Design the fixed half of a robot's head hinge. It stands on a steel plate with M5 threads 19 mm either side and 15 mm fore and aft of the neck's centre, where a grommet with a 26 mm lip lets the leads through. The tilt axis is 64 mm above the plate. Two 8 mm pivot pins with flats 6 mm apart must not turn in it. Each clamps a 1.5 mm friction washer, 22 mm across, between this part and a head plate; the head plates are 76 mm apart inside. An M5 stop screw sits on each side, 18 mm from the axis and 40 degrees above the rearward horizontal. A collar round it leaves a 74 × 49 mm window in its 2.2 mm floor, 93 × 51 mm just above that and a 39 mm radius round the axis. A child can load one ear with 100 N downward, 183 mm from the centre, or push the head back against the stops with 100 N, 219 mm above the axis. 1,500 a year.

The leads have to rise through the middle of the hinge, so a U shape is the natural choice: two walls for the pivots and an open centre. It is folded from 3 mm S355 and zinc plated.

The U is 73 mm wide outside, which is the 76 mm between the head plates less two washers. It is 48 mm deep, so it stands in the window of the collar's floor with 0.5 mm to spare on each side, and the walls rise 20 mm above the axis with 6 mm corners.

The push is the worst load: 28,300 N mm tips the foot about its rear edge, 39 mm from the front screws, so each takes 363 N. Over 16 mm to the wall that bends half the foot, 28 mm³ beside the hole, at 207 MPa; S355 yields at 355.

The pivot holes are double-D shaped, with the flats upright, so the head's weight bears on the round part of the pin. A 28 mm hole in the foot clears the grommet's lip.

CAD program (CadQuery, mm):

```python
"""Neck yoke."""

from math import cos, radians, sin
import cadquery as cq

CLEAR = {2: 2.4, 2.9: 3.2, 3: 3.4, 3.5: 4, 4: 4.5, 5: 5.5, 6: 6.6}
PLATE_T = 5
TOP_PLATE_Z = 819
NECK_Z = TOP_PLATE_Z + PLATE_T
PIVOT_Z = 888
YOKE_W, YOKE_L, YOKE_T, YOKE_HOLE = 73, 48, 3, 28
YOKE_TOP, YOKE_R, YOKE_SCREW = 20, 6, (19, 15)
PIN_D = 8
PIN_FLATS = 6
PIN_PLAY = 0.2
STOP_R = 18
STOP_RISE = 40


def polar(length, angle):
    return length * cos(radians(angle)), length * sin(radians(angle))


STOP = polar(STOP_R, STOP_RISE)


def double_d():
    return (
        cq.Workplane("YZ")
        .circle((PIN_D + PIN_PLAY) / 2)
        .extrude(YOKE_W, both=True)
        .intersect(cq.Workplane("XY").box(2 * YOKE_W, PIN_FLATS + PIN_PLAY, 2 * PIN_D))
    )


pivot = PIVOT_Z - NECK_Z
top = pivot + YOKE_TOP

inside = (
    cq.Workplane("XY", origin=(0, 0, YOKE_T))
    .box(YOKE_W - 2 * YOKE_T, 2 * YOKE_L, top, centered=(True, True, False))
    .edges("|Y and <Z")
    .fillet(YOKE_T)
)
yoke = (
    cq.Workplane("XY")
    .box(YOKE_W, YOKE_L, top, centered=(True, True, False))
    .edges("|Y and <Z")
    .fillet(2 * YOKE_T)
    .cut(inside)
    .edges("|X and >Z")
    .fillet(YOKE_R)
)

yoke = yoke.cut(double_d().translate((0, 0, pivot)))
yoke = yoke.cut(
    cq.Workplane("YZ", origin=(0, STOP[0], pivot + STOP[1]))
    .circle(CLEAR[5] / 2)
    .extrude(YOKE_W, both=True)
)
yoke = yoke.cut(cq.Workplane("XY").circle(YOKE_HOLE / 2).extrude(2 * YOKE_T, both=True))
yoke = yoke.cut(
    cq.Workplane("XY")
    .rarray(2 * YOKE_SCREW[0], 2 * YOKE_SCREW[1], 2, 2)
    .circle(CLEAR[5] / 2)
    .extrude(2 * YOKE_T, both=True)
)

result = yoke
```
